A water-cooled condenser dries the exhaust of a culture vessel. Gas rises inside a cold core tube; this part closes the top, leads the gas out and makes it touch the cold wall. Depths are from the shell's top edge.

- Core tube: 25 mm outside, 23 mm bore, from 3 to 104 mm deep. It is fixed to this part first, for good.
- Shell: 29 mm bore, slipped over from above afterwards and also fixed for good. Cooling water fills the space between the tubes.
- Gas enters through a 7 mm hole in the floor, at 104 mm.
- At 1.5 L/min the gas brings 95 g of water a day; at most 40 g may leave.
- Outlet: silicone hose of 8 mm bore, pushed on by hand.
- 0.5 bar; steam at 121 °C; no closed cavities.
- We build 300 a year.

In an open 23 mm tube much of the gas would rise through the middle and never meet the cold wall. So the cap carries a 19 mm finger that fills the middle and leaves a gap of 2 mm. Through its 132 mm² the gas creeps at 0.19 m/s. The heat to remove is small: 55 g a day x 2,400 J/g is 1.5 W. Whether 40 g is met is to be tested.

The finger ends 90 mm down, 14 mm above the floor, where gas from the inlet can spread. A 6.5 mm cross hole at 9 mm takes the gas off near the top, so it passes some 80 mm of wall. From there a 6 mm bore leads up through the 9 mm barb.

Cap, finger and barb are turned from one bar of 316. Below the cross hole the finger is solid, so there is no cavity and no extra weld. A 22.9 mm step centres it in the core, whose end meets the shoulder above. The disc is 28.9 mm, so the shell slips over it. Both tubes are welded on.

CAD program (OpenSCAD, mm):

```openscad
// Condenser top. Its finger drives the gas along the cooled wall, in a gap of 2.

$fn = 96;

SHELL_D = 32;
SHELL_WALL = 1.5;
CAP_T = 3;
CAP_STEP = 2;
BOSS_D = 15;
BOSS_H = 7;
CORE_D = 25;
CORE_WALL = 1;
FINGER_D = 19;
FINGER_END = -90;
FINGER_HOLE_Z = -9;
EXHAUST_D = 9;
EXHAUST_BORE = 6;
EXHAUST_L = 17;
eps = 0.01;

// Revolves corners [diameter, z] about Z.
module turned(profile) {
    rotate_extrude()
        polygon([for (p = profile) [p[0] / 2, p[1]]]);
}

// A round step from z0 up to z1, its low and high edges chamfered.
module barrel(d, z0, z1, low = 0, high = 0) {
    turned([
        [0, z0], [d - 2 * low, z0], [d, z0 + low],
        [d, z1 - high], [d - 2 * high, z1], [0, z1]
    ]);
}

// A hose nipple with one crest of diameter d.
module barb(d, root, tip) {
    crest = tip - 0.4 * (tip - root);
    turned([
        [0, root], [d - 1, root], [d - 1, crest - 1], [d, crest - 1],
        [d, crest], [d - 1, tip], [0, tip]
    ]);
}

SHELL_BORE = SHELL_D - 2 * SHELL_WALL;
CORE_BORE = CORE_D - 2 * CORE_WALL;

module cap() {
    difference() {
        union() {
            barrel(FINGER_D, FINGER_END, -CAP_T - CAP_STEP, low = 3);
            barrel(CORE_BORE - 0.1, -CAP_T - CAP_STEP, -CAP_T, low = 0.5);
            barrel(SHELL_BORE - 0.1, -CAP_T, 0);
            barrel(BOSS_D, 0, BOSS_H, high = 0.5);
            barb(EXHAUST_D, BOSS_H, BOSS_H + EXHAUST_L);
        }
        barrel(EXHAUST_BORE, FINGER_HOLE_Z, BOSS_H + EXHAUST_L + eps);
        translate([0, 0, FINGER_HOLE_Z])
            rotate([0, 90, 0])
                cylinder(r = EXHAUST_BORE / 2 + 0.25, h = FINGER_D + 2 * eps, center = true);
    }
}

cap();
```
